- Turns with a circuit breaker's charging shaft and carries the pawl through which a gear drives that shaft. On closing, the shaft runs ahead and the gear stays behind.
- Along the shaft, from the left bearing's face:
  - pawl: 11.4 to 17.4 mm
  - gear: bored 36 mm from 18 to 42.8 mm; its notched collar, 54 mm outside and bored 39 mm, reaches back to 11.4 mm
  - cam: from 43 mm
- Shaft: 25 mm, with a key 8 mm wide from 2 to 34 mm.
- Angles from the pawl's pivot, seen from the cam:
  - pivot: 38 mm from the shaft's axis, on a pressed-in pin of 7 mm
  - key: 192 degrees anticlockwise
  - pawl spring: 5 mm thick, 32 degrees clockwise, between radii of 30 and 42 mm
- A fixed pin allows nothing beyond a radius of 46 mm.
- Up to 59 N m; the pawl bears on the notch at a lever of about 25 mm.
- 2,000 a year, 25,000 operations.

At a lever of 25 mm, 59 N m puts 59 / 0.025 = 2.4 kN on the pawl's pin, which overhangs. The web is therefore 11 mm thick, to give the pin a deep seat.

One piece holds the pin, supports the pawl's spring and carries the gear. Its web is far from round and its hub is long, so I investment cast it and machine the back, the hub and the holes. Journal and pin hole are cut in one holding, which keeps the pawl in step with the notch.

- **Journal:** 35.95 mm, since the gear has to turn on it after each closing. It leaves 2.2 mm of steel over the middle of the keyway and 1.8 mm over its corners. 42CrMo4 can be nitrided, which hardens the journal with little distortion; it is ground afterwards.
- **Shoulder:** 38 mm, passing inside the gear's collar to stop the gear at its bore. The collar is 6.6 mm deep, so the shoulder stands 6.7 mm above the web, which keeps the collar 0.1 mm off the web. The fillet at its foot is 0.5 mm and ends at the collar's bore, at a radius of 19.5 mm. One of 0.8 mm would reach 19.8 mm, and under a shoulder of only 6.6 mm the collar's edge would land on it 0.06 mm too early.
- **Web:** arms to pivot and spring seat, joined to each other. The pivot's eye ends at 45 mm, 1 mm inside the limit.
- **Spring seat:** a cast pocket 5.4 mm wide, which keeps the spring from slipping sideways.

The model, in build123d:

```python
"""Pawl carrier. Its back is at z = 0, 0.2 mm from the left bearing's face; the cam lies toward +z."""

from math import acos, atan2, cos, degrees, dist, radians, sin
from build123d import *

O = (0, 0)


def polar(centre, radius, angle):
    return (centre[0] + radius * cos(radians(angle)), centre[1] + radius * sin(radians(angle)))


def heading(a, b):
    return degrees(atan2(b[1] - a[1], b[0] - a[0]))


RUN = 0.05  # off a shaft that runs in its hole
END_PLAY = 0.2
CASTING_STOCK = 1
KEYWAYS = {12: (4, 1.8), 16: (5, 2.3), 22: (6, 2.8), 25: (8, 3.3)}  # DIN 6885: width, and depth in the hub
KEY_ROOT = 0.5
ARM_T = 6
MODULE_IN = 50
CHARGE = (73, 153)
CHARGE_D = 25
CHARGED = 188
CHARGE_SLEEVE = (38, 44, 1)
HUB_D, HUB_X, HUB_SHOULDER_D = 36, MODULE_IN - CHARGE_SLEEVE[2] - END_PLAY, 38
ANCHOR = (86, 395)
THROW_ANGLE = heading(CHARGE, ANCHOR)  # of the closing spring's crank on the same shaft; at rest it points at the spring's fixed end
KEY_ANGLE = THROW_ANGLE + 180
CAM_T = 12
GEAR_X = (-31, -19)
PAWL_R = 38
PAWL_X = -37.6
CARRIER_WEB, PAWL_PIN = PAWL_X - END_PLAY + HUB_X, (7, 8, 10.5)  # the pin's seat, journal and head
HUB_SHOULDER = GEAR_X[0] - END_PLAY / 2 + HUB_X  # it meets the gear before the web meets the gear's collar
HEEL_ANGLE = -42
PAWL_SPRING_ANGLE = -32
PAWL_SPRING_R = (30, 42)
PAWL_STOP_ANGLE = 200
CARRIER_ANGLE = PAWL_STOP_ANGLE + CHARGED + 5 - HEEL_ANGLE
PAWL_SPRING = (5, 0.5)
UP = (Align.CENTER, Align.CENTER, Align.MIN)


def lever(hub_r, *ends, hub=O):
    """A hub with a tapered arm to each (place, radius)."""
    with BuildSketch() as sketch:
        with Locations(hub):
            Circle(hub_r)
        for at, radius in ends:
            way, spread = heading(hub, at), degrees(acos((hub_r - radius) / dist(hub, at)))
            Polygon(polar(hub, hub_r, way - spread), polar(at, radius, way - spread), polar(at, radius, way + spread), polar(hub, hub_r, way + spread), align=None)
            with Locations(at):
                Circle(radius)
    return sketch.sketch


def keyway(d):
    wide, deep = KEYWAYS[d]
    with BuildSketch() as sketch:
        RectangleRounded(d / 2 + deep, wide, KEY_ROOT, align=(Align.MIN, Align.CENTER))
    return sketch.sketch


def keyed_bore(d, angle):
    with BuildSketch() as sketch:
        Circle(d / 2)
        add(keyway(d), rotation=angle)
    return sketch.sketch


def holes(d, *places, depth=None, plane=Plane.XY):
    """Holes in the piece that is being built, square to the plane."""
    with Locations(plane), Locations(*places):
        Hole(d / 2, depth)


def sharp_edges(part, inside=False):
    """Edges at which two faces meet at more than 30 degrees; all of them, or those in inside corners."""
    normals = {}
    for face in part.faces():
        for edge in face.edges():
            normals.setdefault(edge, []).append(face.normal_at(edge @ 0.5))
    return [edge for edge, (first, *others) in normals.items() if others and first.get_angle(others[0]) > 30
            and (not inside or part.is_inside(edge @ 0.5 + (first - others[0]).normalized() / 20))]


def pawl_carrier_casting(stock=CASTING_STOCK):
    """The gear runs on its hub; the pawl's pivot is on +x."""
    seat = polar(O, PAWL_SPRING_R[0], PAWL_SPRING_ANGLE)
    with BuildPart() as casting:
        with BuildSketch(Plane.XY.offset(-stock)):
            add(lever(24, ((PAWL_R, 0), 7), (seat, 7)))
            add(lever(7, (seat, 7), hub=(PAWL_R, 0)))
        extrude(amount=CARRIER_WEB + stock)
        Cylinder((HUB_SHOULDER_D if stock else HUB_D - RUN) / 2, HUB_X - CAM_T / 2 + stock, align=UP)
        Cylinder(HUB_SHOULDER_D / 2, HUB_SHOULDER, align=UP)
        fillet(casting.edges().sort_by_distance((-HUB_SHOULDER_D / 2, 0, CARRIER_WEB))[0], 0.5)  # ends at the bore of the gear's collar
        with Locations(Location((*seat, CARRIER_WEB), (0, 0, PAWL_SPRING_ANGLE))):  # seat of the pawl's spring
            Box(3.5, 9, ARM_T, align=UP)
            Box(4, PAWL_SPRING[0] + 0.4, ARM_T, align=(Align.MIN, Align.CENTER, Align.MIN), mode=Mode.SUBTRACT)
        fillet([edge for edge in sharp_edges(casting.part, inside=True) if dist(tuple(edge @ 0.5)[:2], seat) < 7], 0.5)
        holes(CHARGE_D - 2 * stock, O)
    return casting.part


with BuildPart() as carrier:
    add(pawl_carrier_casting(0))
    extrude(keyed_bore(CHARGE_D, KEY_ANGLE - CARRIER_ANGLE), HUB_X, mode=Mode.SUBTRACT)
    holes(PAWL_PIN[0], (PAWL_R, 0))

result = carrier.part
```
